- A roller chain runs between fixed shafts in a greased case. This piece presses one strand inward to take up wear, 4 mm of chain length in all.
- Datum: the line between the shafts (y = 0), the larger wheel's axis (x = 0; the smaller one's is at x = 126.7), the chain's middle plane (z = 0, outboard positive).
- At x = 72 the strand's outer edge lies at y = 22.4 when new; the chain is 8 mm wide.
- The case guides the piece in a slot 24.6 mm long in x. The slot reaches from z = -15.8 to 4.5 and from y = 27.9 down to -4.4, with the chain running through it.
- An M4 adjusting screw (ISO 4762), 30 mm long and threaded over its last 20 mm, points toward +y at x = 72, z = -10. Its head bears on the case at y = -12.4.
- Chain speed 1.3 m/s in both directions. When the drive reverses at full wear, the strand pushes back with up to 300 N.
- Number needed: 300 a year.

The screw cannot pass through the chain, so the piece is an L: a block beside the chain takes the screw, and a shoe reaches over the strand. It is printed in PA12, which slides well on greased steel.

Pressing in by 16 mm between spans of 72 and 55 mm lengthens the path by 16²/2 × (1/72 + 1/55) = 4.1 mm, as asked. The block is 24 by 16 by 11 mm and slides with 0.3 mm of play; its far end just reaches the slot's end at full travel. An insert flush with that end would meet the screw's plain shank after 14 mm, which takes up only 3.1 mm of chain. So the insert sits 2.5 mm deep, below a counterbore of 6.5 mm: at full travel it is still 10.5 mm from the screw's head, and the plain shank ends at 10 mm. With a new chain the screw reaches 3.5 mm into the insert, at least four turns; after 2.5 mm of travel it fills all 6 mm.

The shoe is curved to a 40 mm radius, so the chain runs on and off without an edge. It is 5 mm thick in the middle and about 3 at the ends. The 300 N acts 4.5 mm out from the block, which gives roughly 20 MPa at the root.

A melted-in M4 insert sits 2.5 mm in from the block's inner end. The screw pulls it toward its mouth, so its knurl must hold the 300 N, and more at full travel: the chain pushes 10 mm to one side of the screw and levers the block over its far edge, 5.5 mm to the other side, on the slot's end. The pull can then reach 300 × 15.5 / 5.5 = 850 N. Over the knurl's 94 mm² that is 9 MPa, about a third of PA12's shear strength. Behind it the hole runs right through, because at full wear the screw's tip comes out at the back.

CAD program (CadQuery, mm):

```python
"""Chain slipper. Its shoe lies on one strand of the chain. A screw draws it in as the chain wears."""

from math import dist, pi, sin, sqrt
import cadquery as cq

CLEAR = {2: 2.4, 2.5: 2.9, 3: 3.4, 4: 4.5, 5: 5.5, 6: 6.6}
INSERT_L = {3: 5, 4: 6, 5: 7}
SPROCKET = (0, 165)
DRIVE = (126.4, 157)                 # the smaller wheel's shaft; 0.1 short of a taut chain of 60 links
CHAIN_PITCH = 6.35
WHEEL_TEETH = 24
PINION_TEETH = 16
CHAIN_H, CHAIN_W = 5.4, 8                                            # over the side plates and the pins
CASE_ROOM = (1.3, 0.5)
SLIPPER_AT, SLIPPER, SLIPPER_SHOE = 72, (24, 16, 11), (40, 5)        # from the sprocket; its block; radius and thickness of its shoe
INSERT_SINK = (6.5, 2.5)             # counterbore over the insert, which keeps it off the screw's plain shank: diameter and depth
CENTRES = dist(SPROCKET, DRIVE)


def drilled(origin, diameter, depth):
    """A hole's tool, from origin along +Y."""
    return cq.Workplane("XZ", origin=origin).circle(diameter / 2).extrude(-depth)


def insert_hole(origin, size):
    return drilled(origin, size + 1, INSERT_L[size] + 1.5)


def chain_radius(teeth):
    return CHAIN_PITCH / 2 / sin(pi / teeth)


SLIPPER_FACE = chain_radius(WHEEL_TEETH) + (chain_radius(PINION_TEETH) - chain_radius(WHEEL_TEETH)) * SLIPPER_AT / CENTRES + CHAIN_H / 2 + 0.15
SLIPPER_BACK, SLIPPER_Z = SLIPPER_FACE + SLIPPER_SHOE[1], -CHAIN_W / 2 - CASE_ROOM[1] - SLIPPER[2] / 2
SLIPPER_INSERT = (SLIPPER_AT, SLIPPER_BACK - SLIPPER[1], SLIPPER_Z)

(length, height, width), (radius, shoe) = SLIPPER, SLIPPER_SHOE
shoe_end = radius - sqrt(radius**2 - (length / 2) ** 2)              # the curved face's rise at the ends of the shoe

slipper = (
    cq.Workplane("XY", origin=(SLIPPER_AT, SLIPPER_FACE, SLIPPER_Z))
    .moveTo(-length / 2, shoe)
    .lineTo(-length / 2, shoe_end)
    .threePointArc((0, 0), (length / 2, shoe_end))
    .lineTo(length / 2, shoe)
    .close()
    .extrude(CHAIN_W / 2 - SLIPPER_Z)
)
block = cq.Workplane("XY", origin=(SLIPPER_AT, SLIPPER_BACK - height / 2, SLIPPER_Z)).box(length, height, width)

x, y, z = SLIPPER_INSERT
slipper = (
    slipper.union(block)
    .cut(drilled(SLIPPER_INSERT, *INSERT_SINK))
    .cut(drilled(SLIPPER_INSERT, CLEAR[4], height))
    .cut(insert_hole((x, y + INSERT_SINK[1], z), 4))
)

result = slipper
```
